We need a pin that joins a lifting mechanism to its chassis and lets it rock by up to 3 degrees. Measure along the pin from the outer face of a steel foot. The foot is 20 mm thick, with a reamed 20 mm bore that must hold the pin for good. After 0.2 mm of play comes a bush flange, 1.5 mm thick, and then a 12 mm plate, from 21.7 to 33.7 mm. In it sits a PTFE-lined bush with a 20 mm bore, 10 mm long. Another part moves 2 mm beyond the plate, so nothing may stick out there. Outside the foot there is 10 mm of room. The worst radial load is 4.5 kN, at the middle of the plate. The machine works indoors, and the joint gets no grease. Four go into each machine: 6,000 a year.

The pin is held at one end and loaded at the other, so I check it where the press fit ends, 1 mm inside the foot's face. The lever is 8.7 mm, and 4.5 kN gives 39 N·m; on a 20 mm section that is 50 MPa. Pre-hardened 42CrMo4 takes this easily and needs no heat treatment after turning.

Two ground diameters do the two jobs. The first 19 mm are 20.04, a press fit in the foot. The rest is 19.96, to run in the bush, where the pressure is 4500 / (20 x 10) = 22.5 MPa. A head of 24 x 2 mm stops the pin at the right depth when it is pressed in. From under the head it is 33.5 mm long, so it ends 0.2 mm inside the plate's far face and stays clear of the moving part. A 1 mm chamfer leads it into the bush without cutting the lining.

The model, in CadQuery:

```python
"""Pivot pin."""

import cadquery as cq

PIN_D = 20
PIN_HEAD = (24, 2)
FOOT = (50, 32, 20)
CHEEK_T = 12
BUSH_FLANGE = {20: (30, 1.5), 30: (42, 2)}
PRESS, RUN = 0.04, 0.04

length = FOOT[2] + BUSH_FLANGE[PIN_D][1] + CHEEK_T

(head, t), seat, journal = PIN_HEAD, (PIN_D + PRESS) / 2, (PIN_D - RUN) / 2

result = (
    cq.Workplane("XZ")
    .polyline([
        (0, -t),
        (head / 2, -t),
        (head / 2, 0),
        (seat, 0),
        (seat, FOOT[2] - 1),
        (journal, FOOT[2] - 1),
        (journal, length - 1),
        (journal - 1, length),
        (0, length),
    ])
    .close()
    .revolve(360, (0, 0, 0), (0, 1, 0))
)
```
